Each driven wheel of a skid-steered robot sits on a hub that slides onto a keyed axle. This part keeps the hub on the axle.

- The hub's end face is 52 mm across, with a 22 mm bore. It has six M5 threads on a 38 mm circle.
- The axle ends 1 mm inside that face and has an M8 thread in its centre.
- The wheel's rim, with a bore of 52.4 mm, is fitted afterwards and must pass over this part and its screws.
- On uneven ground two wheels may bear the whole robot. The ground can then push each sideways with up to 1.1 kN, which can pull the hub outward.
- It sits in the open, in dust and wet mortar.
- 80 a year are needed.

A flat disc does this job. It is laser-cut from 4 mm mild steel and zinc plated, with no machining.

It is 52 mm across, the same as the hub's face, so the rim slides over it with 0.2 mm all round. The six 5.5 mm holes on the 38 mm circle fix it to the hub. The 9 mm hole in the middle takes the M8 screw into the axle. Because the axle stops 1 mm short, that screw draws the disc against the hub and not against the axle, and so holds the hub in.

The disc is unsupported only between the screw's 13 mm head and the 22 mm bore, 4.5 mm. At 1.1 kN that gives 1100 × 4.5 / (π × 22 × 4² / 6) = 27 MPa. The M8 screw is tightened to only 10 N m, about 6 kN, which gives another 147 MPa. At its full torque of some 25 N m the disc would dish.

The part in build123d (millimetres):

```python
"""Hub cap."""

import math
from build123d import *

UP = (0, 0, 1)
ON_BASE = (Align.CENTER, Align.CENTER, Align.MIN)
CUT = Mode.SUBTRACT


def circle_of(d, count, start=0):
    return [(d / 2 * math.cos(a), d / 2 * math.sin(a)) for a in (math.radians(start + 360 * k / count) for k in range(count))]


def level(points, z):
    return [(x, y, z) for x, y in points]


CLEAR = {3: 3.4, 4: 4.5, 5: 5.5, 6: 6.6, 8: 9, 10: 11, 12: 13.5, 14: 15.5}
HUB_PILOT = 52
HUB_CAP_T = 4
HUB_CAP_HOLES = circle_of(38, 6)


def aim(point, way):
    return Plane(origin=point, z_dir=way).location


def rounds(d, points, way, length, mode=Mode.ADD):
    with Locations(*[aim(p, way) for p in points]):
        Cylinder(d / 2, length, align=ON_BASE, mode=mode)


def holes(d, points, way, depth):
    rounds(d, points, way, depth, CUT)


with BuildPart() as cap:
    rounds(HUB_PILOT, [(0, 0, 0)], UP, HUB_CAP_T)
    holes(CLEAR[8], [(0, 0, 0)], UP, HUB_CAP_T)
    holes(CLEAR[5], level(HUB_CAP_HOLES, 0), UP, HUB_CAP_T)

result = cap.part
```
